A small solar insect toy needs its two antennae, 200 sets a year. Your part is their outer covering; a solid copper core of 0.8 mm fills it along its whole length, flush at the tips.

Measure from the middle of the panel's front lower edge. The panel is 2 mm thick and 22 mm wide, and its flat underside is where the antennae are held. A leg wire of 1.4 mm crosses under it, centred 5 mm behind the edge. Two eye discs flank the antennae: their inner edges lie 7.7 mm from the centre line just ahead of the panel, widening to 8.0 mm about 2 mm further forward.

The tips may rise 20 mm above the underside. Behind the antennae lies a solar cell 17.4 mm wide, and they should shade no more than a fifth of its width. The toy shakes at 100 Hz, and children will bend the antennae and straighten them by hand.

Two separate stalks would each have to be held upright while their glue sets. I make both from one length of PVC-insulated wire, bent to a U whose ends turn up. The base has a short cross bar 2.3 mm behind the edge and two arms slanting forward and outward. All of it lies flat against the panel, so in hot melt it can't roll, and it stays clear of the leg wire.

The ends curl up at 2 mm radius, 0.5 mm ahead of the panel's edge. They stand 14 mm apart between centres, which just clears the eye discs.

At 1.4 mm each, the two can shade 2.8 of the cell's 17.4 mm, or 16%. From 4.8 mm up they bow 7° back and each 3° outward, to tips about 15 mm above the underside. The soft wire is bent round pins, and straightens again in the fingers.

The model, in OpenSCAD:

```openscad
/*
Antennae.

The origin lies 1.2 mm ahead of the middle of the panel's front lower edge and 0.7 mm below it, level with the wire's centre; y points to the rear and z up.
*/

$fn = 96;

WIRE_D = 1.4;
CORE_D = 0.8;
BOW_R = 20;
ANTENNA_X = 7;
ANTENNA_H = 15.5;
ANTENNA_R = 2;  // curl under the front edge
// from this height they bow back and apart, by these angles
ANTENNA_KNEE = 5.5;
ANTENNA_LEAN = 7;
ANTENNA_SPLAY = 3;
// from the curl to the cross bar
ANTENNA_IN = 4.5;
ANTENNA_BACK = 3.5;

BEND_STEPS = 24;  // segments along each bend

function unit(v) = v / norm(v);

// Points and directions along a polyline with rounded corners.
function fillet_polyline(points, radii) =
    let (
        last = len(points) - 1,
        dirs = [for (i = [0:last - 1]) unit(points[i + 1] - points[i])]
    )
    [
        [points[0], dirs[0]],
        for (i = [1:last - 1])
            let (
                a = dirs[i - 1],
                b = dirs[i],
                r = radii[i - 1],
                bend = acos(a * b),
                n = unit(b - a * cos(bend)),
                start = points[i] - a * r * tan(bend / 2)
            )
            for (k = [0:BEND_STEPS])
                let (q = bend * k / BEND_STEPS)
                [start + r * (a * sin(q) + n * (1 - cos(q))), a * cos(q) + n * sin(q)],
        [points[last], dirs[last - 1]]
    ];

// Centre line of both antennae: a cross bar under the panel, a curl forward and outward, and the rise.
function antennae_line() =
    let (
        lean = (ANTENNA_H - ANTENNA_KNEE) * tan(ANTENNA_LEAN),
        splay = (ANTENNA_H - ANTENNA_KNEE) * tan(ANTENNA_SPLAY),
        left = [
            [ANTENNA_X - ANTENNA_IN, ANTENNA_BACK, 0],
            [ANTENNA_X, 0, 0],
            [ANTENNA_X, 0, ANTENNA_KNEE],
            [ANTENNA_X + splay, lean, ANTENNA_H]
        ],
        right = [for (i = [3:-1:0]) [-left[i][0], left[i][1], left[i][2]]]
    )
    fillet_polyline(
        concat(right, left),
        [BOW_R, ANTENNA_R, ANTENNA_R, ANTENNA_R, ANTENNA_R, BOW_R]
    );

// Turns u, which is square to direction a, along with a into direction b.
function turn(u, a, b) = u - (a + b) * (u * b) / (1 + a * b);

// One direction square to the line at each of its points, without twist.
function normals(line) = [
    for (
        i = 0, u = unit(cross(line[0][1], [1, 0, 0]));
        i < len(line);
        i = i + 1, u = i < len(line) ? turn(u, line[i - 1][1], line[i][1]) : u
    ) u
];

function ring(station, u, d) =
    let (v = cross(station[1], u))
    [for (j = [0:$fn - 1])
        let (q = 360 * j / $fn)
        station[0] + d / 2 * (u * cos(q) + v * sin(q))];

module tube(line, outer, inner) {
    us = normals(line);
    last = len(line) - 1;
    // out along the skin and back through the bore
    rings = concat(
        [for (i = [0:last]) ring(line[i], us[i], outer)],
        [for (i = [last:-1:0]) ring(line[i], us[i], inner)]
    );
    count = len(rings);

    polyhedron(
        points = [for (r = rings) for (p = r) p],
        faces = [
            for (i = [0:count - 1])
                for (j = [0:$fn - 1])
                    let (
                        i2 = (i + 1) % count,
                        j2 = (j + 1) % $fn,
                        a = i * $fn + j,
                        b = i2 * $fn + j,
                        c = i2 * $fn + j2,
                        d = i * $fn + j2
                    )
                    for (face = [[a, b, c], [a, c, d]]) face
        ],
        convexity = 10
    );
}

tube(antennae_line(), outer = WIRE_D, inner = CORE_D);
```
